- Purpose: protects a glass lab bottle from knocks and, if it cracks, holds splinters and half a litre of liquid. The contents must stay visible.
- Heights are from the glass's standing ring.
- Glass it covers: base pushed up 2 mm in the middle; heel radius 11; wall 86 mm across up to about 96; shoulder narrowing from 80 mm across at 107.5 to a 42 mm waist at 143.4; collar flaring out from 144.4.
- The thread above the collar must stay bare.
- The glass carries volume lines at 26.5, 46.5, 66.5 and 86.5, each about 20 mm long; repeat them in the outer surface.
- Width available: 100 mm.
- Held in a wet glove: 9 N of weight, and 3 N m while the cap is turned.
- 10 to 80 °C, repeated steam at 121 °C, water and ethanol splashes.
- Yearly need: 50,000.

A finished sleeve would have to stretch from the 42 mm waist over the 86 mm body, so this part is formed on the glass. The primed bottle is dipped base first in liquid polyurethane, tilted as it goes in so that the hollow base traps no air. It is drained and cured neck up, so that nothing runs onto the thread, and the last drops are wiped off the base. The result is a clear, soft, seamless skin that bonds to the glass and is also locked round heel and shoulder.

It is 1 mm thick all over, which makes the bottle 88 mm across. It follows the pushed-up base, so the bottle still stands on a ring. The dip line is at 144 mm, on the plain waist just before the collar flares, well short of the thread.

The four lines are round-bottomed grooves 0.2 mm deep, leaving 0.8 mm of skin. Each spans 26° of arc, or 20 mm. How long polyurethane lasts in repeated steam, and how well it holds a broken bottle, still has to be tested.

The part in FreeCAD (millimetres):

```python
"""Safety coating."""

import math

import FreeCAD as App
import Part
from FreeCAD import Vector

BODY_R, HEIGHT = 43, 176
PUSH_UP, PUSH_UP_R, STAND_R = 2, 14, 28  # concave base inside the standing ring
HEEL = 11
SHOULDER_Z = 101
BEAD_R, BEAD_Z, BEAD_H = 40.2, 107.5, 4  # marks full capacity
WAIST_R, WAIST_Z = 21, 140.5
COLLAR_H = 5.5
NECK_CLEAR = 24
COLLAR_TOP = HEIGHT - NECK_CLEAR
COLLAR_Z = COLLAR_TOP - COLLAR_H
TICKS, TICK_Z, TICK_STEP = 4, 26.5, 20
TICK_ARC, TICK_R, TICK_DEPTH = 26, 0.35, 0.2
SKIN = 1  # its thickness
SKIN_TOP = COLLAR_Z - 2.5  # the dip line, under the collar
GLASS_OUTSIDE = [
    (0, PUSH_UP), (PUSH_UP_R, PUSH_UP, 10), (STAND_R, 0, 20),  # base
    (BODY_R, 0, HEEL), (BODY_R, SHOULDER_Z, 22),  # wall
    (BEAD_R, BEAD_Z, 5), (BEAD_R - 0.5, BEAD_Z + BEAD_H, 10),  # capacity bead
    (WAIST_R, WAIST_Z, 10),  # shoulder
    (WAIST_R, COLLAR_Z), (0, COLLAR_Z),
]

AXIS = Vector(0, 0, 1)


def half_section(corners):
    """A face from (r, z) corners; a third number rounds that corner."""
    points = [Vector(corner[0], 0, corner[1]) for corner in corners]
    arcs = []
    ends = []  # where each corner begins and ends
    for i, corner in enumerate(corners):
        p = points[i]
        if len(corner) == 2:
            ends.append((p, p))
            arcs.append(None)
            continue
        radius = corner[2]
        back = (points[i - 1] - p).normalize()
        ahead = (points[(i + 1) % len(points)] - p).normalize()
        half = back.getAngle(ahead) / 2
        trim = radius / math.tan(half)
        start, end = p + back * trim, p + ahead * trim
        middle = p + (back + ahead).normalize() * (radius / math.sin(half) - radius)
        ends.append((start, end))
        arcs.append(Part.Arc(start, middle, end).toShape())

    edges = []
    for i, arc in enumerate(arcs):
        if arc:
            edges.append(arc)
        edges.append(Part.LineSegment(ends[i][1], ends[(i + 1) % len(ends)][0]).toShape())
    return Part.Face(Part.Wire(edges))


glass = half_section(GLASS_OUTSIDE)
below_dip_line = Part.makeBox(BODY_R + 2 * SKIN, 2, SKIN_TOP + 2 * SKIN, Vector(0, -1, -2 * SKIN))
section = glass.makeOffset2D(SKIN).cut(glass).common(below_dip_line)
coating = section.Faces[0].revolve(Vector(0, 0, 0), AXIS, 360)

# Round-bottomed graduation lines, centred on +x
ticks = []
for i in range(TICKS):
    center = Vector(BODY_R + SKIN + TICK_R - TICK_DEPTH, 0, TICK_Z + i * TICK_STEP)
    circle = Part.Circle(center, Vector(0, -1, 0), TICK_R).toShape()
    tick = Part.Face(Part.Wire(circle)).revolve(Vector(0, 0, 0), AXIS, TICK_ARC)
    ticks.append(tick.rotated(Vector(0, 0, 0), AXIS, -TICK_ARC / 2))

result = coating.cut(ticks)
Part.show(result)
```
